A robot arm with a round 200 mm foot stands on a column of 100 mm square steel tube with 5 mm walls, and this piece joins the two. The foot takes four M8 bolts on a 170 mm circle, which reach 14 mm below its face, and two 8 mm dowels on the same circle, midway between bolts and opposite each other, which reach 10 mm below. The bolts lie 10° off the middle of the tube's sides. The arm tilts the joint with up to 433 N·m, and its seat must be flat. The joint is closed all round and the stand is later stoved, so the air in the tube needs a way out. Make 800 a year.

The bolt circle lies outside the tube, so the head is a plate that overhangs it: a 200 mm disc of S235, which welds to the tube.

Two bolts on one diameter share the tilt, so one pulls with 433 / 0.17 = 2550 N, about 34 mm outside the tube's face. Over the tube's 100 mm side, an 18 mm plate then sees 2550 × 34 / 5400 = 16 MPa. The thickness also holds 14 mm of M8 thread with 4 mm to spare.

Welding would distort a finished face. The blank is therefore laser cut from 20 mm plate and welded to the tube, and only then faced to 18 mm, tapped and reamed in one set-up. The dowel holes are 7.98 mm for a press fit. A 16 mm hole in the centre lets the air out.

The model, in CadQuery:

```python
"""Column head. Its underside, which is welded to the tube, is z = 0, and the foot stands on z = 18.
The middles of the tube's sides lie at 35, 125, 215 and 305 degrees from x."""

import cadquery as cq

PIN_PRESS = 0.02

FOOT_D = 200
FOOT_PCD = 170
FOOT_BOLT = (8, 30)
FOOT_DOWEL = (8, 20)
COLUMN_VENT = 16  # lets the air out when the column is welded and stoved
HEAD_T = 18

result = (
    cq.Workplane("XY")
    .circle(FOOT_D / 2)
    .circle(COLUMN_VENT / 2)
    .extrude(HEAD_T)
    .faces(">Z")
    .workplane(origin=(0, 0, HEAD_T))
    .polarArray(FOOT_PCD / 2, 45, 360, 4)
    .hole(FOOT_BOLT[0])
    .faces(">Z")
    .workplane(origin=(0, 0, HEAD_T))
    .polarArray(FOOT_PCD / 2, 90, 360, 2)
    .hole(FOOT_DOWEL[0] - PIN_PRESS)
)
```
